This carriage plate runs along an arm and carries a vertical slide with an edge-gluing unit.

Datum: vertical screw's plane, lower arm rail; (along, up), mm.
- Inner face: four guide blocks at ±150, heights 0 and 280, each with four M8 threads 10 deep on a 40 × 40 pattern. Welded on: buffer strikers from ±100 to ±200, heights 95 to 185; a drive bracket, 100 to 205 along at 380 up; a cable tower at 190 along, 500 to 680 up.
- Outer face: two rail risers, 40 wide, at ±95, heights −180 to 540, with twelve M6 screws each at 60 pitch from −150; two screw-bearing blocks on M10 at ±40, heights 38 and 580.
- The slide weighs up to 200 kg, with its centre 400 mm out.
- Rails on both faces must run true to each other.
- 60 a year.

Guides sit on both faces, so their accuracy depends on how flat and parallel the plate is. I take 20 mm S235, plasma-cut to 410 × 880 mm, weld on the inner parts, then stress-relieve and straighten the plate. Only then do I grind both faces to 19 mm, the inner one just at the guide blocks' seats, as strikers, bracket and tower stand on the rest. All holes are drilled after that.

The outline follows what it carries: ±205 mm along takes the strikers and the drive bracket, and −200 to 680 mm in height takes the risers and the cable tower.

The slide's weight pulls on the upper blocks with 1,962 × 400 / 280 = 2.8 kN, or 1.4 kN each. The risers stand 55 mm inside the blocks, which bends the plate at about 20 MPa.

The sixteen block screws go in from outside, in counterbores 8.2 mm deep. That leaves 10.8 mm under the heads, so an M8 × 20 screw reaches 9.2 mm into the 10 mm threads. Riser and bearing-block threads go right through.

The model, in FreeCAD:

```python
"""Gluing saddle. x points outward from the inner face; the vertical screw's plane is y = 750, and the lower arm rail is at z = 1310."""

import FreeCAD as App
import Part
from FreeCAD import Vector

X = Vector(1, 0, 0)


def spaced(count, pitch, middle=0):
    """Places at an even pitch about a middle."""
    return [middle + (k - (count - 1) / 2) * pitch for k in range(count)]


def grid(xs, ys, zs):
    return [(x, y, z) for x in xs for y in ys for z in zs]


GRIND = 0.5  # what the grinder takes off a seat
CLEAR = {3: 3.4, 4: 4.5, 5: 5.5, 6: 6.6, 8: 9, 10: 11}
GUIDE = {25: (23, 22, 6, 9, 48, 84, 40, 35, 35, 8), 30: (28, 26, 8, 12, 60, 100, 45, 40, 40, 10), 35: (34, 29, 8, 12, 70, 138, 55, 72, 50, 12)}
Y_RAIL_Z = (1310, 1590)
SADDLE_T = 20 - 2 * GRIND
SADDLE_Z = (1110, 1990)
SADDLES = {"Y2": (1, (545, 955), (600, 900), (550, 950), (750,), 113)}
SADDLE_SUNK_D = 14
SADDLE_SUNK = 8.2
Z_RAIL_Y = (-95, 95)
Z_RAIL_MID = 1490
Z_HOLES = spaced(12, 60)
Z_LOW = 1130
Z_TRAVEL = 400
NUT_Z = 270
NUT_H = 50
NUT_FLANGE = 12
RING_H, BLOCK = 20, (66, 136, 40)
UPPER_BLOCK_Z = Z_LOW + Z_TRAVEL + NUT_Z + NUT_H + RING_H
LOWER_BLOCK_Z = Z_LOW + NUT_Z - NUT_FLANGE - RING_H
BLOCK_SCREW_Y = (-40, 40)


def slab(xs, ys, zs):
    """A block between limits."""
    return Part.makeBox(*(abs(b - a) for a, b in (xs, ys, zs)), Vector(min(xs), min(ys), min(zs)))


def rods(d, points, way, length):
    """Round bodies that start at the points and run along way."""
    return [Part.makeCylinder(d / 2, length, Vector(*p), way) for p in points]


def block_holes(size, x=0, y=0, z=0):
    """The four screws of a guide block that runs along x."""
    return grid(spaced(2, GUIDE[size][7], x), spaced(2, GUIDE[size][8], y), [z])


def y_block_holes(name, x):
    return [(x, y, z) for by in SADDLES[name][2] for bz in Y_RAIL_Z for y, z, _ in block_holes(30, by, bz)]


def bearing_block_holes(name, x):
    return grid([x], [y + s for y in SADDLES[name][4] for s in BLOCK_SCREW_Y], (UPPER_BLOCK_Z + BLOCK[2] / 2, LOWER_BLOCK_Z - BLOCK[2] / 2))


name = "Y2"

side, ys, _, _, units, _ = SADDLES[name]
face = side * SADDLE_T
inward = X * -side

plate = slab((0, face), ys, SADDLE_Z)
plate = plate.cut(rods(CLEAR[8], y_block_holes(name, face), inward, SADDLE_T))
plate = plate.cut(rods(SADDLE_SUNK_D, y_block_holes(name, face), inward, SADDLE_SUNK))
for y in units:
    plate = plate.cut(rods(6, grid([face], [y + r for r in Z_RAIL_Y], [Z_RAIL_MID + z for z in Z_HOLES]), inward, SADDLE_T))
plate = plate.cut(rods(10, bearing_block_holes(name, face), inward, SADDLE_T))

result = plate
Part.show(result)
```
